A battery bay in a small site vehicle is closed at each end by a removable steel plate. This part holds one upper corner of that plate to the bay's wall.

- The plate is 6 mm thick, tapped M6, and lies flat against the part's outer face.
- The screw axis is 16 mm from the wall's face and 37 mm above the battery's top.
- The screw is a stock M6 × 16 socket screw, put in from inside the bay. Its tip may not stand out of the plate.
- The wall is 6 mm welded steel plate, square to the end plate.
- The end plate weighs about 3 kg and stands on the floor. The battery has its own clamp, so the part sees only jolts: about 90 N over two of them at 3 g.
- The same part must serve at both walls and both ends of the bay.
- 400 a year.

The load is trivial, so the screw sets the size. A 16 mm screw that fills a 6 mm tapped plate and ends flush leaves 10 mm under its head, and that is the lug's thickness. Flush is only the nominal, though: a stock M6 × 16 may be 0.35 mm too long, and on the bare lug its tip would stand out by as much, or more if the plates run thin. So a 1.6 mm washer goes under each head. Even the longest screw then ends 1.25 mm inside the plate's face, which leaves room for thin plates, and a nominal one keeps 4.4 mm in the plate, ample for this load.

It is a laser-cut S355 block, 26 × 30 mm, welded to the wall by one 30 mm edge, of which the rounded corners leave 24 mm touching. The hole is 6.6 mm, a clearance hole, because the thread is in the end plate. It sits 16 mm from the welded edge and 10 mm from the free one. The lower edge is 15 mm under the screw, which leaves 22 mm over the battery.

The outline is symmetrical about the hole's height, so turning the lug over makes it fit the opposite wall. One part number covers all four corners. The corners are rounded 3 mm.

The model, in CadQuery:

```python
"""Bay lug. The origin is on the screw's axis, in the outer face that the end plate lies against;
x points to the wall, y runs vertically and z points into the bay."""

import cadquery as cq

CLEAR = {3: 3.4, 4: 4.5, 5: 5.5, 6: 6.6, 8: 9, 10: 11, 12: 13.5}  # ISO 273 clearance holes
HEAVY = 10  # a 1.6 mm washer under the screw's head keeps its tip inside the end plate
BAY_LUG = (26, 30)
BAY_SCREW = (16, 453)  # from the wall's face; height above the ground, which the shape does not use

result = (
    cq.Workplane("XY")
    .moveTo(BAY_SCREW[0] - BAY_LUG[0] / 2, 0)
    .rect(*BAY_LUG)
    .extrude(HEAVY)
    .edges("|Z")
    .fillet(3)
    .faces(">Z")
    .workplane(origin=(0, 0, 0))
    .hole(CLEAR[6])
)
```
